Close the top of a welding robot's wrist, where a small motor's plugs and leads lie just under an opening. Spatter and grinding dust must stay out, and a fitter must be able to open it to reach the plugs. It carries no load.

Coordinates are on the wrist's flat top face, from the axis of the tool. The opening spans x ±23.5 and y −34 to 22. The face itself spans about x ±28 and y −49 to 30. It has M3 threads at x ±20, y −43 and at x ±20, y 25.5. The wrist swings between two fixed cheeks, the nearest surfaces of which are at y −52 and y 32.5. We need 300 a year.

With no load and a flat face to sit on, a flat plate is enough. It is laser cut from 3 mm 5052 aluminium and painted. That is stiff enough to press a film of sealant evenly between screws up to 68.5 mm apart, and metal stands up to spatter where a plastic lid would melt.

The plate measures 54 by 78 mm, from y −48 to 30. It overlaps the opening by 3.5 mm at the sides, 14 mm at one end and 8 mm at the other, and stays within the face, so it clears the cheeks by 4 and 2.5 mm as the wrist swings. The corners have a 5 mm radius.

Four 3.4 mm holes match the threads. The M3 heads stay on top, where a key reaches them.

CAD program (build123d, mm):

```python
"""Wrist cap."""

import math
from typing import NamedTuple
from build123d import *

X, Y, Z = Vector(1, 0, 0), Vector(0, 1, 0), Vector(0, 0, 1)
METRIC = {3: (0.5, 3.4, 5.5, 2.5, 6), 4: (0.7, 4.5, 7, 3, 8), 5: (0.8, 5.5, 8.5, 4, 10), 6: (1, 6.6, 10, 5, 11),
          8: (1.25, 9, 13, 6, 15), 10: (1.5, 11, 16, 8, 18), 12: (1.75, 13.5, 18, 10, 20), 16: (2, 18, 24, 14, 26)}


class Screws(NamedTuple):
    """Socket screws whose heads bear at spots and look along out. grip: what they clamp; sink: counterbore; wall: a wall that is tapped right through."""
    m: int
    length: float
    spots: list
    out: Vector
    grip: float
    sink: float = 0
    wall: float = 0

    @property
    def tap_depth(self):
        pitch = METRIC[self.m][0]
        return self.wall + 2.5 * pitch if self.wall else self.length - self.grip + 2 * pitch

    @property
    def drill_depth(self):
        return self.tap_depth + 2 * METRIC[self.m][0]

    def seen_from(self, origin):
        return self._replace(spots=[p - Vector(origin) for p in self.spots])


def facing(at, out, turn=0):
    """The plane at a point that looks along out; its x is the piece's x, or y if it looks along x."""
    plane = Plane(Vector(at), x_dir=Y if abs(out.X) > 0.9 else X, z_dir=out)
    return Plane(plane.location * Rot(0, 0, turn))


def on_plane(plane, points):
    return [plane.from_local_coords((u, v, 0)) for u, v in points]


WRIST_TOP = 42
CAP_T, CAP = 3, [(27, -48, 5), (27, 30, 5), (-27, 30, 5), (-27, -48, 5)]
CAP_SCREWS = Screws(3, 8, on_plane(Plane.XY.offset(WRIST_TOP + CAP_T), [(20, -43), (-20, -43), (20, 25.5), (-20, 25.5)]), Z, CAP_T)


def wrap(circles, inset=0.0, plane=Plane.XY):
    """The face inside a string that runs anticlockwise round circles (u, v, radius); a negative radius is a hollow."""
    circles = [(u, v, r - inset) for u, v, r in circles]
    pairs = list(zip(circles, circles[1:] + circles[:1]))
    ways = [math.atan2(b[1] - a[1], b[0] - a[0]) + math.asin((a[2] - b[2]) / math.dist(a[:2], b[:2])) for a, b in pairs]
    edges = []
    for k, (a, b) in enumerate(pairs):
        def touch(c, way):
            return plane.from_local_coords((c[0] + c[2] * math.sin(way), c[1] - c[2] * math.cos(way), 0))
        if a[2]:
            turn = math.copysign((math.copysign(1, a[2]) * (ways[k] - ways[k - 1])) % math.tau, a[2])
            edges.append(Edge.make_three_point_arc(*(touch(a, ways[k - 1] + f * turn) for f in (0, 0.5, 1))))
        edges.append(Edge.make_line(touch(a, ways[k]), touch(b, ways[k])))
    return Face(Wire(edges))


def corner_circles(corners):
    circles = []
    for a, b, c in zip(corners[-1:] + corners[:-1], corners, corners[1:] + corners[:1]):
        back, on = Vector(a[0] - b[0], a[1] - b[1]).normalized(), Vector(c[0] - b[0], c[1] - b[1]).normalized()
        centre = Vector(b[:2]) + (back + on).normalized() * (b[2] / math.sin(math.radians(back.get_angle(on)) / 2))
        circles.append((centre.X, centre.Y, math.copysign(b[2], on.cross(back).Z)))
    return circles


def rounded(corners, plane=Plane.XY, inset=0.0):
    """The face inside anticlockwise corners (u, v, radius)."""
    return wrap(corner_circles(corners), inset, plane)


def prism(face, way, length):
    return Solid.extrude(face, way * length)


def rod(at, out, d, low, high):
    return Solid.make_cylinder(d / 2, high - low, facing(at, out).offset(low))


def cut(*solids):
    add(list(solids), mode=Mode.SUBTRACT)


def sized(points, d):
    return [(*p, d) for p in points]


def flat(screws, plane):
    """Where screws pass through a plate that lies in this plane."""
    return [tuple(plane.to_local_coords(p))[:2] for p in screws.spots]


CAP_FLAT = Plane.XY.offset(WRIST_TOP)
outline = rounded(CAP)
thickness = CAP_T
holes = sized(flat(CAP_SCREWS, CAP_FLAT), METRIC[3][1])
windows = ()

with BuildPart() as part:
    extrude(outline, amount=thickness, dir=Z)
    cut(*[rod((u, v, 0), Z, d, -1, thickness + 1) for u, v, d in holes], *[prism(w, Z, thickness) for w in windows])

result = part.part
```
